At its drive end a belt conveyor finishes in two bearing blocks, each with a flat end face 80 mm high and 40 mm wide with 2 mm corners, and each face needs a cover to keep dirt out of two screw pockets of 14 mm diameter. Measured from the face's mid-height and from its edge beside the belt, the pockets lie at ±20 mm and 20 mm across, and two M4 threads, 10 mm deep, at ±33 mm and 12 mm across. At belt height the covers are the outermost points of the machine, and they take the knocks when it is rolled into its line, but carry nothing else; they stay indoors at room temperature, and 120 are needed a year.

This is a flat cover that has to survive knocks, at 120 a year. I cut it by laser from 4 mm acetal sheet, which needs no mould; the two screw holes are then sunk with a 90° countersink. Acetal is tough and coloured right through, so a knock chips no paint.

The outline repeats the block's face, 80 × 40 mm with 2 mm corners, and leaves no ledge to catch on. Both screws are countersunk, because a raised head would be the first thing to strike a neighbouring machine. An M4 countersunk head is 2.5 mm deep, so the 4 mm sheet takes it flush with 1.5 mm to spare; a 2 mm sheet would leave it standing out.

The threads lie 7 mm from the upper and lower edges, which leaves 2.5 mm of sheet outside each countersink. The rest is plain, since nothing behind it needs to be reached in use.

The model, in build123d:

```python
"""Drive cap, lying on its side: x runs along the face's height from its middle, y across from the edge beside the belt, z out from the block."""

from build123d import *

CELL = 40
HALF = CELL / 2
CLEAR = {3: 3.4, 4: 4.5, 5: 5.5, 6: 6.6, 8: 9}  # clearance holes
CAP_T = 4
CAP_SCREW = (12, 33)
X, Y, Z = Vector(1, 0, 0), Vector(0, 1, 0), Vector(0, 0, 1)
BOTH = (-1, 1)


def at(point, out=Z, across=None):
    """A place whose z points along out. On an upright face its y points up."""
    out = Vector(out).normalized()
    if across is None:
        across = X if abs(out.Z) > 0.999 else Z.cross(out)
    return Plane(Vector(point), Vector(across), out).location


def countersinks(points, way, size, deep):
    with Locations(*[at(p, -Vector(way)) for p in points]):
        CounterSinkHole(CLEAR[size] / 2, 1.12 * size, deep, 90)


def prism(sketch, axis, ends, mode=Mode.ADD):
    """Extrudes a sketch between two coordinates: along "x" it lies in y, z; along "y" in x, z; along "z" in x, y."""
    plane, way = {"x": (Plane.YZ, X), "y": (Plane.XZ, Y), "z": (Plane.XY, Z)}[axis]
    extrude(Pos(way * min(ends)) * (plane * sketch), amount=abs(ends[1] - ends[0]), dir=way, mode=mode)


def rounded(wide, high, radius, middle=(0, 0)):
    with BuildSketch() as sketch:
        with Locations(middle):
            RectangleRounded(wide, high, radius)
    return sketch.sketch


def block_cap():
    prism(rounded(2 * CELL, CELL, 2, (0, HALF)), "z", (0, CAP_T))
    countersinks([(k * CAP_SCREW[1], CAP_SCREW[0], CAP_T) for k in BOTH], -Z, 4, CAP_T)


with BuildPart() as cap:
    block_cap()

result = cap.part
```
